At each stern corner of a 240 g pool robot, a cross beam lies on a corner block, and this fastener goes down through both from above. Beam and block are each 7.8 mm thick with 0.2 mm between them, and their 4.9 mm holes have counterbores 6.2 mm across and 0.8 mm deep at both faces. Students press it in by thumb and often lift the wet boat by that beam, so it may have to carry the whole 2.4 N in pull, as well as fore-and-aft knocks, and should come out only on purpose; 20,000 a year.

Both pieces together are 15.8 mm deep, and so is the shank, which ends flush with the block's underside. I mould it in acetal, because its end must spring.

The end is a hollow 4.8 mm tube with a 6.3 mm slot. Two barbs catch 0.3 mm a side behind the floor of the lowest counterbore. Their return ramp stands at 65 degrees to the axis, steep enough that I expect release at about 50 N, some twenty times the boat's weight; a pull test must confirm it. Closing the halves strains their roots by about 2.4 %.

A 7.8 mm head spans the 6.2 mm counterbore and bears on the beam's face. It is 1.4 mm thick. With the slot set fore and aft, the halves are stiff against the knocks. Four ridges on a 4.98 mm circle grip the holes and take up the play.

CAD program (CadQuery, mm):

```python
"""Long head pin, drawn upside down: its head bears at z = 0 and its shank rises along +z, which points down in the boat. Its slot runs along y, fore and aft."""

import math
import cadquery as cq

PITCH = 8
PLAY = 0.2  # between neighbours on the grid, and in running fits
BEAM = PITCH - PLAY
CBORE_DEPTH = 0.8
DRAFT = 0.6
SLOPE = math.tan(math.radians(DRAFT))
PIN_D, PIN_BORE, PIN_RIDGE_D, PIN_RIDGE_R = 4.8, 3.2, 4.98, 0.4
FIRM_BARB = (0.35, 65)
BARB_LAND = 0.1
PIN_SLOT_W, PIN_SLOT_L, PIN_RIDGE_AT = 1.4, 6.3, 0.8
PIN_HEAD_H = 1.4


def barb(floor, end, height, ramp):
    """Two crescents that catch a counterbore's floor; they pass the hole when the pin's halves close."""
    r, run = PIN_D / 2, 1 / math.tan(math.radians(ramp))
    crest = floor + (height - 0.05) * run
    disc = (
        cq.Workplane("XZ")
        .polyline([(0, crest - 2 * height * run), (r - 2 * height, crest - 2 * height * run), (r, crest), (r, crest + BARB_LAND), (r - height - 0.05, end), (0, end)])
        .close()
        .revolve(360, (0, 0), (0, 1))
    )
    return disc.translate((-height, 0, 0)).union(disc.translate((height, 0, 0)))


def pin_end(length, catch):
    """A hollow, ridged shank along z, split and barbed at its end."""
    ridges = (
        cq.Workplane("XY", origin=(0, 0, PIN_RIDGE_AT))
        .polarArray(PIN_RIDGE_D / 2 - PIN_RIDGE_R, 45, 360, 4)
        .circle(PIN_RIDGE_R)
        .extrude(length - PIN_RIDGE_AT - CBORE_DEPTH / 2)
    )
    bore = cq.Solid.makeCone(PIN_BORE / 2 - length * SLOPE, PIN_BORE / 2, length)
    slot = (
        cq.Workplane("XY", origin=(0, 0, length - PIN_SLOT_L))
        .box(PIN_SLOT_W, 2 * PIN_D, PIN_SLOT_L, centered=(True, True, False))
    )
    return (
        cq.Workplane("XY")
        .circle(PIN_D / 2)
        .extrude(length)
        .union(barb(length - CBORE_DEPTH, length, *catch))
        .union(ridges)
        .cut(cq.Workplane(obj=bore))
        .cut(slot)
    )


length = PITCH + BEAM

pin = (
    cq.Workplane("XY")
    .polyline([(-BEAM / 2, 0), (-BEAM / 2 + 0.05, -BEAM / 2), (BEAM / 2 - 0.05, -BEAM / 2), (BEAM / 2, 0), (BEAM / 2 - 0.05, BEAM / 2), (-BEAM / 2 + 0.05, BEAM / 2)])
    .close()
    .extrude(-PIN_HEAD_H)
    .union(pin_end(length, FIRM_BARB))
)

result = pin
```
